A refillable pH electrode has a filling port in the side of its glass shaft, and needs a stopper. Users open it for every measurement, and it must never drop into the food.

The port is a 3.5 mm hole, square to the axis of a 12 mm tube with a 1 mm wall. Taking the outside of the glass at the port as zero, an inner glass stem lies 3.3 mm in; don't touch it. Outward, stay within 14 mm.

An elastic strap keeps the stopper captive. Its eye is 1.2 mm thick with a 3.5 mm hole, and sits from 1.2 to 2.4 mm out. The strap pulls lightly outward when the port is shut.

Opening may take no more than 10 N. Shut, it must hold in water with glycerin and potassium chloride, at -10 to 100 °C, and stand wiping with ethanol. We'll need 6,000 a year.

This stopper has to seal a plain glass hole, stay in against the strap and still open by hand. Silicone suits the temperatures, salt solution and ethanol, and is soft enough to squeeze into the port. It is compression moulded, with the mould parting at the flange so that no flash crosses the sealing shank.

The 3.9 mm shank is squeezed 0.2 mm a side by the port. A blind 2.2 mm bore leaves it a 0.85 mm wall that can yield inward. The bore opens outward, with 1 mm of rubber closing the liquid end.

A 4.6 mm bead grips behind the glass, and a tapered nose leads it in. The nose ends 2.8 mm deep, 0.5 mm short of the stem. A 6 mm flange stops it outside. Opening is estimated at 6.5 N, still to be tested.

The strap's eye sits in a 3.5 mm groove, held by a 4.7 mm head.

The part in CadQuery (millimetres):

```python
"""Port plug. Its shank is squeezed in the port, its flange and bead hold the glass between them, and its groove takes the eye."""

import cadquery as cq

TUBE_WALL = 1
EYE_T = 1.2
PLUG_HEAD_D, PLUG_HEAD_L, PLUG_BORE, PLUG_EDGE = 4.7, 1.6, 2.2, 0.3
PLUG_D, PLUG_L, PLUG_TIP_D, PLUG_LEAD, PLUG_DEPTH = 3.9, 2.8, 3, 1.2, 5.8
PLUG_BEAD_D, PLUG_BEAD_RAMP = 4.6, 0.2
PLUG_FLANGE_D, PLUG_FLANGE_L, EYE_BORE = 6, 1.2, 3.5

r, bead, head_z = PLUG_D / 2, PLUG_BEAD_D / 2, PLUG_FLANGE_L + EYE_T
top = head_z + PLUG_HEAD_L
plug = (
    cq.Workplane("XZ")
    .polyline([
        (0, -PLUG_L), (PLUG_TIP_D / 2, -PLUG_L), (bead, PLUG_LEAD - PLUG_L), (bead, -TUBE_WALL - PLUG_BEAD_RAMP),
        (r, -TUBE_WALL), (r, 0), (PLUG_FLANGE_D / 2, 0),
        (PLUG_FLANGE_D / 2, PLUG_FLANGE_L), (EYE_BORE / 2, PLUG_FLANGE_L), (EYE_BORE / 2, head_z), (PLUG_HEAD_D / 2, head_z),
        (PLUG_HEAD_D / 2, top), (PLUG_BORE / 2, top), (PLUG_BORE / 2, top - PLUG_DEPTH), (0, top - PLUG_DEPTH),
    ])
    .close()
    .revolve(360, (0, 0, 0), (0, 1, 0))
    .faces(">Z").edges("%CIRCLE").fillet(PLUG_EDGE)
)

result = plug
```
